We need a seal between a robot wrist's cast belt housing and its cast cover. A toothed belt runs dry inside; outside, water jets to IP65 and the odd drop of oil.

Both castings have an egg-shaped rim. From the upper pulley's axis as zero, the outline is an arc of 64.5 mm radius there and one of 52.5 mm radius 115 mm further down, joined by straight tangents. The housing's opening starts 11 mm inside that outline, the cover's 12.5 mm inside.

Eight M5 screws clamp the joint. They stand at ±27 mm across and 52 up, and then at ±57 and 16 down, ±50 and 84 down, ±29 and 152 down. The faces are machined flat, and the closed joint may be up to 1 mm thick. Covers come off for belt service. Yearly need: 1,000.

With flat machined faces a thin flat gasket is enough. It is 1 mm of NBR, which stands oil, squeezed to about 0.8 mm by the screws.

The ring follows the castings' outline, 0.5 mm outside it, and is 13 mm wide, so it covers the whole of both rims. The screw holes are 5.5 mm, clear of the thread, and each keeps at least 3 mm of rubber on either side. Inside the screws, the housing's wider opening leaves 2.1 mm of that squeezed at the narrowest place, so the seal runs unbroken there. The same holes locate the gasket while the cover goes on.

It is cut on a steel-rule die. The die is cheap and cuts outline, window and all eight holes in one stroke, while a moulded seal would need a mould and a groove in one of the castings. There is no glue, so the cover lifts off cleanly for belt service.

CAD program (OpenSCAD, mm):

```openscad
// Belt gasket.

$fn = 96;

eps = 0.01;

GASKET = 1;
BELT_CENTRES = 115;
COVER_SPOTS = [for (s = [-1, 1], p = [[27, -52], [57, 16], [50, 84], [29, 152]]) [s * p[0], p[1]]];
hole = 5.5;  // clearance for M5

// The egg-shaped outline round both pulleys; y runs down from the upper pulley's axis.
module belt_cheek(less = 0) {
    big = 65 - less;
    small = 53 - less;
    hull() {
        circle(r = big, $fn = 360);
        translate([0, BELT_CENTRES]) circle(r = small, $fn = 360);
    }
}

module disc(d, z0, z1, spots = [[0, 0]]) {
    for (p = spots)
        translate([p[0], p[1], z0]) cylinder(d = d, h = z1 - z0);
}

module gasket() {
    t = GASKET;
    difference() {
        linear_extrude(t) belt_cheek();
        translate([0, 0, -eps]) linear_extrude(t + 2 * eps) belt_cheek(13);
        disc(hole, -eps, t + eps, spots = COVER_SPOTS);
    }
}

gasket();
```
